- Closes the top of a scanning slot round the end of a vehicle, and seals round the scanner that hangs through it.
- Datum: x from the vehicle's middle, y from its centreline, z from the floor.
- Outer neighbour: cover skin, inner faces at x 498.5 and y ±373.5, with 45° corners; its lower edge is at z 233.
- Inner neighbour: the slot's back wall, front face through (275, 373.5), (384, 325) and (467, 242), mirrored to the other side. Both neighbours are thin steel and are welded to this piece.
- Scanner: head 66 mm diameter at (445, 320), one corner only. Its shoulder, at z 238.5, carries a 78 mm square foam ring, 6 mm thick, to be squeezed to 4 mm.
- The cover may sit 2 mm off the scanner.
- Each vehicle has two ends: 300 a year.

Skin and wall set the outline, so the choices left are the sheet, the scanner's hole and the pointed ends.

The foam must be squeezed to 4 mm under a shoulder at z 238.5, which puts the upper face at 234.5. With the underside flush with the skin's edge at 233, the sheet is 1.5 mm. DC01 is laser cut flat and TIG welded along both edges.

The hole is 72 mm. Round a 66 mm head that leaves 3 mm, and still 1 mm when the cover sits 2 mm off. The foam reaches 39 mm from the axis, so it overlaps the hole's edge by 3 mm. A larger hole would also cut into the strip beside the back wall, which is 3.6 mm at its narrowest and leans on the weld there.

Where skin and wall converge, the sheet would end in a knife edge. It stops 2.5 mm short, with a blunt end of about 1 mm.

CAD program (FreeCAD, mm):

```python
"""Slot ceiling. x and y are the vehicle's; z = 0 is the sheet's underside, which sits at z 233 in the vehicle."""

import math
import FreeCAD as App
import Part
from FreeCAD import Vector

LENGTH, WIDTH, CORNER = 1000, 750, 45
END, SIDE = LENGTH / 2, WIDTH / 2
SKIN_T, SKIN_R = 1.5, 2.5
SLOT_X = 275  # where the scanning slot begins
SLOT_WALL = [(SLOT_X, SIDE - SKIN_T), (384, 325), (467, 242)]
SLOT_TIP = 2.5  # the pointed ends of floor and ceiling stop so far short, along x
LIDAR_AT = (445, 320)
LIDAR_HOLE = 72


def round_the_end(half):
    """A line round one end of the body, from the right side to the left, given its left half from the side inward."""
    return [(x, -y) for x, y in half] + half[::-1]


def bore(shape, points, d, start, depth):
    """Plain holes along z in the given shape, from start upward."""
    for x, y in points:
        shape = shape.cut(Part.makeCylinder(d / 2, depth, Vector(x, y, start)))
    return shape


def rounded_plate(points, r, beyond):
    """A plate of the skin's thickness, its upright edges past x = beyond rounded."""
    corners = [Vector(x, y, 0) for x, y in points]
    plate = Part.Face(Part.makePolygon(corners + corners[:1])).extrude(Vector(0, 0, SKIN_T))
    edges = [e for e in plate.Edges if e.BoundBox.ZLength > SKIN_T / 2 and e.CenterOfMass.x > beyond]
    return plate.makeFillet(r, edges)


def make_slot_floor():
    inset = SKIN_T * math.tan(math.radians(22.5))
    core = rounded_plate(round_the_end(SLOT_WALL), SKIN_R + SKIN_T, SLOT_X + 1)
    plan = rounded_plate(
        round_the_end([(SLOT_X + SLOT_TIP, SIDE - SKIN_T), (END - CORNER - inset, SIDE - SKIN_T), (END - SKIN_T, SIDE - CORNER - inset)]),
        SKIN_R,
        SLOT_X + SLOT_TIP + 1,
    )
    return plan.cut(core)


ceiling = bore(make_slot_floor(), [LIDAR_AT], LIDAR_HOLE, 0, SKIN_T)

result = ceiling.removeSplitter()
Part.show(result)
```
